The front wheels of our pallet wrapper steer about one upright pin. Your part holds that pin's bearings in the chassis.

Take the deck's top face as zero. The deck is 10 mm thick, with a 74.3 mm hole on the pin's axis and four tapped M8 holes on a 70 mm square round it. The pin runs in two sealed 6206 bearings (30 x 62 x 16). The lower one's bottom face must sit at -16 mm and the upper one's top face at +66 mm. A sleeve 38 mm across joins their inner rings. A crank turns just above, with its underside at +69 mm. Ballast stands 64 mm from the axis at the front and left.

In an emergency stop the front carries about 2.4 kN, which a bump can put on one wheel, 115 mm off the axis. Indoor use, 300 a year.

A wheel load of 2.4 kN at 115 mm is a tilting moment of about 280 N m. The bearing centres are 66 mm apart, so each takes about 4.2 kN sideways, against a static rating of about 11 kN for a 6206. What matters is that both seats are in line, which is why this is one turned piece and not two welded rings.

It is C45, turned from a sawn blank, drilled and zinc plated. A 74 mm spigot centres it in the deck and leaves 6 mm of wall round the lower bearing. The flange, 120 mm across and 12 mm thick, lies on the deck and stays 4 mm from the ballast. Above it the body is 78 mm, an 8 mm wall, which leaves 4 mm beside the M8 screw heads.

Both seats are bored 0.03 mm under the bearing's size for a press fit. Between them a 55 mm bore leaves a shoulder for each outer ring and clears the sleeve.

The model, in CadQuery:

```python
"""Kingpin housing, about the pin's axis. z counts up from the floor: the deck's top face, zero in the brief, is at 260."""

import cadquery as cq

SIDES = (-1, 1)  # left, right
DECK_Z = 250
DECK_T = 10
DECK_TOP = DECK_Z + DECK_T
KING_BEARING, KING_Z = (30, 62, 16), (244, 326)  # 6206
KING_FLANGE_D, KING_FLANGE_T, KING_BODY_D, KING_SPIGOT_D = 120, 12, 78, 74
KING_BOLTS = [(s * 35, t * 35) for s in SIDES for t in SIDES]


def turned(*profile):
    """Revolves a half section about z: (diameter, z)."""
    return cq.Workplane("XZ").polyline([(d / 2, z) for d, z in profile]).close().revolve(360, (0, 0, 0), (0, 1, 0))


CLEAR = {3: 3.4, 4: 4.5, 5: 5.5, 6: 6.6, 8: 9, 10: 11, 12: 13.5, 16: 17.5}
CHAMFER = 0.5

(low, high), (_, outside, wide), flange_top = KING_Z, KING_BEARING, DECK_TOP + KING_FLANGE_T
seat = outside - 0.03  # P7
part = turned(
    (seat + 1, low), (KING_SPIGOT_D - 2, low), (KING_SPIGOT_D, low + 1), (KING_SPIGOT_D, DECK_TOP), (KING_FLANGE_D - 1, DECK_TOP), (KING_FLANGE_D, DECK_TOP + CHAMFER),
    (KING_FLANGE_D, flange_top - CHAMFER), (KING_FLANGE_D - 1, flange_top), (KING_BODY_D, flange_top), (KING_BODY_D, high - 1), (KING_BODY_D - 2, high),
    (seat + 1, high), (seat, high - CHAMFER), (seat, high - wide), (seat - 7, high - wide), (seat - 7, low + wide), (seat, low + wide), (seat, low + CHAMFER),
)
part = part.copyWorkplane(cq.Workplane("XY", origin=(0, 0, flange_top))).pushPoints(KING_BOLTS).hole(CLEAR[8])

result = part
```
